Fingers must be able to tighten and loosen a 5 mm steel stud that locks a transformer's yoke, about 0.3 N·m, without a tool. Design the grip on its end. It bears on a flat case face round a 5.4 mm hole whose axis is 7.2 mm from the case's edge, and must not overhang that edge. The stud stands 9.5 mm out of the face and has a knurled collar, 7.5 mm across, between 5 and 7.5 mm above it. The grip stays on the stud for life, and 40,000 are needed a year.

I mould the grip straight round the stud. The plastic closes over both ends of the collar and into its knurl, so no glue or press fit has to hold the torque. PA6 with 30% glass is tough enough for a wall of about 1.5 mm over the collar.

The grip is 11.2 mm across, which keeps it 1.6 mm inside the case's edge. Thirty flutes of 0.3 mm radius give the fingers hold and run along the pull.

Below it a neck 7.6 mm across lifts the grip 3.5 mm off the case, so that fingertips get round it, and bears on the face. The mould parts where neck and grip meet, and both taper away from there by at least 1°. At the top the edge is chamfered 0.5 mm, and a shallow dish leaves the stud's end clean.

The model, in CadQuery:

```python
"""Knob."""

from math import radians, tan
import cadquery as cq

THICK = 32
DRAFT = 1
SCREW_D = 5
KNOB_D, KNOB_H, NECK_D, NECK_H, FLUTES, FLUTE_R, DISH_DEEP = 11.2, 9.5, 7.6, 3.5, 30, 0.3, 0.5
NUT_NECK_H = 1
STUD_L = THICK + NUT_NECK_H + KNOB_H - NECK_H
STUD_COLLAR_D = 7.5
STUD_COLLAR_Z = 5
STUD_COLLAR_H = 2.5


def make_stud():
    """Thumb screw's steel part; the knob bears on z = 0."""
    collar = (  # knurled to key the knob, drawn smooth
        cq.Workplane("XY", origin=(0, 0, STUD_COLLAR_Z))
        .circle(STUD_COLLAR_D / 2)
        .extrude(STUD_COLLAR_H)
    )
    collar_mid = STUD_COLLAR_Z + STUD_COLLAR_H / 2
    return (
        cq.Workplane("XY", origin=(0, 0, -STUD_L))
        .circle(SCREW_D / 2)
        .extrude(STUD_L + KNOB_H)
        .faces("<Z or >Z")
        .edges()
        .chamfer(DISH_DEEP)
        .union(collar)
        .edges("%CIRCLE")
        .filter(lambda e: abs(e.Center().z - collar_mid) < STUD_COLLAR_H)
        .fillet(0.3)
    )


def fluted_grip(neck):
    grip = KNOB_H - NECK_H
    lean = grip * tan(radians(DRAFT))
    knob = (
        cq.Workplane("XZ")
        .polyline(
            [
                (0, 0),
                (NECK_D / 2 - lean, 0),
                (NECK_D / 2, neck),
                (KNOB_D / 2, neck),
                (KNOB_D / 2 - lean, neck + grip),
                (0, neck + grip),
            ]
        )
        .close()
        .revolve(360, (0, 0, 0), (0, 1, 0))
        .faces(">Z")
        .edges()
        .chamfer(DISH_DEEP)
    )
    flute = cq.Solid.makeCone(FLUTE_R, FLUTE_R + lean, grip)
    flutes = (
        cq.Workplane("XY", origin=(0, 0, neck))
        .polarArray(KNOB_D / 2, 0, 360, FLUTES)
        .eachpoint(lambda loc: flute.moved(loc), useLocalCoordinates=True)
    )
    dish = cq.Workplane(
        obj=cq.Solid.makeCone(
            SCREW_D / 2,
            SCREW_D / 2 + DISH_DEEP,
            DISH_DEEP,
            pnt=cq.Vector(0, 0, neck + grip - DISH_DEEP),
        )
    )
    return knob.cut(flutes).cut(dish)


result = fluted_grip(NECK_H).cut(make_stud())
```
